Please design the wall that closes the right-hand ends of five auger troughs and also forms the inner side of the funnel they empty into. We need 60 a year, in contact with feed.

Datum: the middle auger's vertical plane, and the hopper's foot as height zero.

- Auger axes lie at -240, -120, 0, +120 and +240, all at height -105. The first three discharge through tubes of 91 bore, the other two through 66 bore. The tubes stand on this part.
- The hopper's lip hangs down to -34, and the belly pan's upstand spans -180 to -155. Both offer flat outer faces in one plane, which this part lies against.
- The funnel's end walls have inner faces at ±313. It narrows from height -165 to a trough 130 wide at -385.

The part carries about 1.1 kN downward: half the feed standing over the troughs, plus the funnel and its share of the distributor.

One sheet has to be trough end, tube seat and funnel wall, so I make it a single 2 mm stainless 304 blank, laser-cut with two folds.

The outline follows the funnel: 626 mm wide down to -165, then tapering to 130 mm at -384.5, just over the trough. The five holes are cut to the tubes' bores, 91 and 66 mm, so feed meets no step on its way out.

Five rivets at height -20 hang the plate on the hopper's lip, one above each auger. At 1.1 kN that is 220 N each, which is little for a 4.8 mm stainless rivet. Four more at -166 tie in the belly pan.

The two upright ends fold out 30 mm towards the funnel. Each takes three M5 clinch nuts, so the funnel is screwed on from outside and can come off again.

The model, in CadQuery:

```python
"""Outlet plate. Closes the troughs on the right, and is the funnel's inner wall.

The middle auger lies at y = 930, and the face against the hopper's lip at x = 260; z is the height from the hopper's foot.
"""

import cadquery as cq

SHEET = 2
RIVET_INSET = 14
RIVET_HOLE = 4.9
CLINCH_HOLE = 6.4
FOOT_HALF = 260
LIP_RIVET_Z = -20
MODULE_Y, MODULE_HALF, MODULE_TOP, BELLY = 930, 315, -3, -180
MODULE_FRONT, MODULE_REAR = MODULE_Y - MODULE_HALF, MODULE_Y + MODULE_HALF
AUGER_PITCH = 120
AUGER_Z = -105
AUGER_YS = [MODULE_Y + AUGER_PITCH * k for k in range(-2, 3)]
RIDGES = [y + AUGER_PITCH / 2 for y in AUGER_YS[:-1]]
BULK_OUTLET = 95
MINERAL_OUTLET = 70
FUNNEL_KNEE = -165
CROSS_TOP = -385
CROSS_HALF = 65
SIDES = (-1, 1)
WALL = 30
BEND = 2 * SHEET  # outside radius of the folds

BELLY_RIVET_YS = [MODULE_FRONT + 50, *RIDGES[1:3], MODULE_REAR - 50]
MODULE_RIVETS_RIGHT = [(y, LIP_RIVET_Z) for y in AUGER_YS]
BELLY_RIVETS_RIGHT = [(y, BELLY + RIVET_INSET) for y in BELLY_RIVET_YS]
AUGERS = [(y, AUGER_Z) for y in AUGER_YS]
FUNNEL_SCREWS = [(FOOT_HALF + 17, z) for z in (-30, -85, -140)]


def about_module(points):
    """An outline of (y, z) that is symmetric about the module's middle, from its rear half."""
    return [(MODULE_Y + y, z) for y, z in points] + [(MODULE_Y - y, z) for y, z in points[::-1]]


def holes(d, places):
    """Cutters for round holes through the flat, at places (y, z)."""
    return cq.Workplane("YZ", origin=(FOOT_HALF, 0, 0)).pushPoints(places).circle(d / 2).extrude(SHEET)


half = MODULE_HALF - SHEET
foot = CROSS_TOP + 0.5
height = MODULE_TOP - FUNNEL_KNEE

# The side walls and their folds, as a channel that is open to the right
inside = (
    cq.Workplane("XY")
    .box(WALL, 2 * (half - SHEET), height, centered=(False, True, False))
    .edges("|Z and <X")
    .fillet(BEND - SHEET)
    .translate((SHEET, 0, 0))
)
channel = (
    cq.Workplane("XY")
    .box(WALL, 2 * half, height, centered=(False, True, False))
    .edges("|Z and <X")
    .fillet(BEND)
    .cut(inside)
    .translate((FOOT_HALF, MODULE_Y, FUNNEL_KNEE))
)

# The flat ends where the folds begin, also below the walls
flat_half = half - BEND
flat_knee = FUNNEL_KNEE - BEND * (FUNNEL_KNEE - foot) / (half - CROSS_HALF)
flat = (
    cq.Workplane("YZ", origin=(FOOT_HALF, 0, 0))
    .polyline(about_module([(flat_half, MODULE_TOP), (flat_half, flat_knee), (CROSS_HALF, foot)]))
    .close()
    .extrude(SHEET)
)

screw_holes = (
    cq.Workplane("XZ", origin=(0, MODULE_Y, 0))
    .pushPoints(FUNNEL_SCREWS)
    .circle(CLINCH_HOLE / 2)
    .extrude(MODULE_HALF, both=True)
)

plate = (
    flat.union(channel)
    .cut(holes(BULK_OUTLET - 2 * SHEET, AUGERS[:3]))
    .cut(holes(MINERAL_OUTLET - 2 * SHEET, AUGERS[3:]))
    .cut(holes(RIVET_HOLE, MODULE_RIVETS_RIGHT + BELLY_RIVETS_RIGHT))
    .cut(screw_holes)
)

result = plate
```
